Inside a doll's wooden chest, an upright 2 mm wire spindle swings 8.7° each way and moves his arm. We want the same swing to turn his head the other way by a similar angle. Design the link on the spindle.

The neck's upright axis is 10.85 mm from the spindle's, toward his left. From the neck a level pin points at the spindle and ends 4.1 mm short of its axis. It is a slotted spring pin, nominally 1 mm, whose free end may measure up to 1.3 mm.

The link works in a window 5.3 mm high, open at front and back; the pin's axis is 2.35 mm above its floor. Sideways there is 3.9 mm from the spindle's axis on the far side and 7.9 mm on the neck's side. The link also rests on the window's floor and carries the arm's 16 g. If the head is held, the pin pushes with about 7 N. It is fitted, and set to angle, through the back. The yearly number is 200.

The pin swings against the link by about 18° at each end of the stroke, so a plain parallel slot would have to be wide and sloppy. I cut a keyhole instead. A throat 1.6 mm wide and only 0.55 mm long drives the pin, and a 2.8 mm round hole behind it gives the pin's tip room to swing. The largest pin needs 1.3 / cos 18° + 0.55 × tan 18° = 1.55 mm, so it passes.

The body is a 6 mm round with a square nose reaching 6 mm from the spindle. It is 4.5 mm thick, which leaves 0.8 mm in the window's height. Its flat underside is the arm's thrust bearing.

It is milled from brass, which slides on wood and steel. The bore is 2.05 mm, countersunk on top to lead the wire in. An M2 set-screw hole faces the back, so the angle can be set on the doll.

The part in build123d (millimetres):

```python
"""Shoulder crank."""

from build123d import *

SLIP = 0.05  # the bore is this much over the spindle
LEAD_IN = 0.3
GRUB_D = 2
SPINDLE_D = 2
ROCKER_T = 4.5
ROCKER_D = 6
ROCKER_NOSE = 6
FORK_X = 4.3
FORK_D = 2.8
FORK_SLOT = 1.6


def bore(at, along, d, depth):
    """A flat-bottomed hole, to be subtracted."""
    return Solid.make_cylinder(d / 2, depth, Plane(at, z_dir=along))


ROCKER_GRUB = Plane((0, 0, ROCKER_T / 2), z_dir=(0, 1, 0))  # toward the window's mouth in his back


def rocker_outline():
    with BuildSketch() as outline:
        Circle(ROCKER_D / 2)
        Rectangle(ROCKER_NOSE, ROCKER_D, align=(Align.MIN, Align.CENTER))
    return outline.sketch


with BuildPart() as crank:
    extrude(rocker_outline(), amount=ROCKER_T)
    with Locations((0, 0, ROCKER_T)):
        CounterSinkHole((SPINDLE_D + SLIP) / 2, (SPINDLE_D + SLIP) / 2 + LEAD_IN, counter_sink_angle=90)
    with Locations((FORK_X, 0)):
        Hole(FORK_D / 2)
        Box(ROCKER_NOSE, FORK_SLOT, ROCKER_T, align=(Align.MIN, Align.CENTER, Align.MIN), mode=Mode.SUBTRACT)
    add(bore(ROCKER_GRUB.origin, ROCKER_GRUB.z_dir, GRUB_D, ROCKER_D), mode=Mode.SUBTRACT)

result = crank.part
```
